- One sheet of the rotor core in a ten-pole servo motor. The core is 50 mm long and carries magnet flux and torque.
- Datum: shaft axis, with the key at 90°.
- Shaft: 32 mm seat, press fit; key 10 mm wide and 40 mm long, its top 19 mm from the axis.
- Magnets: two rows of ten, each magnet 33° wide, bonded on at 37.2 mm radius. A gap between magnets lies 1.5° to one side of the key in the first row, and 1.5° to the other side in the second.
- Peak torque 23.3 N m, up to 3000 r/min.
- One million sheets a year.

A million sheets call for one die and one sheet, though the two magnet rows are offset by 3°. The ten locating nibs therefore stand 1.5° off the keyway. Turned over, the same sheet serves the second row.

It is stamped from 0.5 mm M400-50A. Bore, keyway and outline fall in one stroke, so they run true to each other.

The magnets leave gaps of 3°, or 1.95 mm at the 74.4 mm outside diameter. Nibs 1.6 mm wide and 0.7 mm high fit there and space the magnets while the glue sets.

The bore is 31.96 mm for the press fit. The keyway is 10.1 mm wide and clears the key's top by about 0.3 mm. If the key took all the torque, 23.3 / 0.016 = 1,460 N, its flank would see less than 20 MPa.

The part in FreeCAD (millimetres):

```python
"""Rotor lamination. Its nibs stand half the skew off the keyway; the sheets of the second row are turned over."""

import FreeCAD as App
import Part
from FreeCAD import Vector

SHEET_T = 0.5
SHEETS = 100
STACK_Z = 25
STACK_L = SHEETS * SHEET_T
POLES = 10
SKEW = 3  # half a period of the cogging
ROTOR_D = 74.4
ROTOR_SEAT_D = 32
ROTOR_BORE = ROTOR_SEAT_D - 0.04
ROTOR_NIB = (1.6, 0.7)
ROTOR_KEY = dict(b=10, h=8, l=40, t1=5, t2=3.3, z=STACK_Z + STACK_L / 2)  # DIN 6885 A
ROTOR_KEYWAY = (ROTOR_KEY["b"] + 0.1, ROTOR_BORE / 2 + ROTOR_KEY["t2"], 0.3)  # width, reach, corner
NIB_ANGLE = 180 / POLES - SKEW / 2

O = Vector(0, 0, 0)
Z = Vector(0, 0, 1)


def rounded_box(length, width, radius, corner):
    box = Part.makeBox(length, width, SHEET_T, corner)
    return box.makeFillet(radius, [e for e in box.Edges if e.BoundBox.ZLength > SHEET_T / 2])


width, reach, corner = ROTOR_KEYWAY

# nibs that space the magnets
nib = rounded_box(2 * ROTOR_NIB[1], ROTOR_NIB[0], 0.3, Vector(ROTOR_D / 2 - ROTOR_NIB[1], -ROTOR_NIB[0] / 2, 0))
nibs = [nib.rotated(O, Z, NIB_ANGLE + i * 360 / POLES) for i in range(POLES)]

# the seams of the disc and the bore lie in a nib and in the keyway
disc = Part.makeCylinder(ROTOR_D / 2, SHEET_T).rotated(O, Z, NIB_ANGLE)
bore = Part.makeCylinder(ROTOR_BORE / 2, SHEET_T).rotated(O, Z, 90)
keyway = rounded_box(width, reach, corner, Vector(-width / 2, 0, 0))

sheet = disc.multiFuse(nibs).removeSplitter()
sheet = sheet.cut(bore).cut(keyway)

result = sheet
Part.show(result)
```
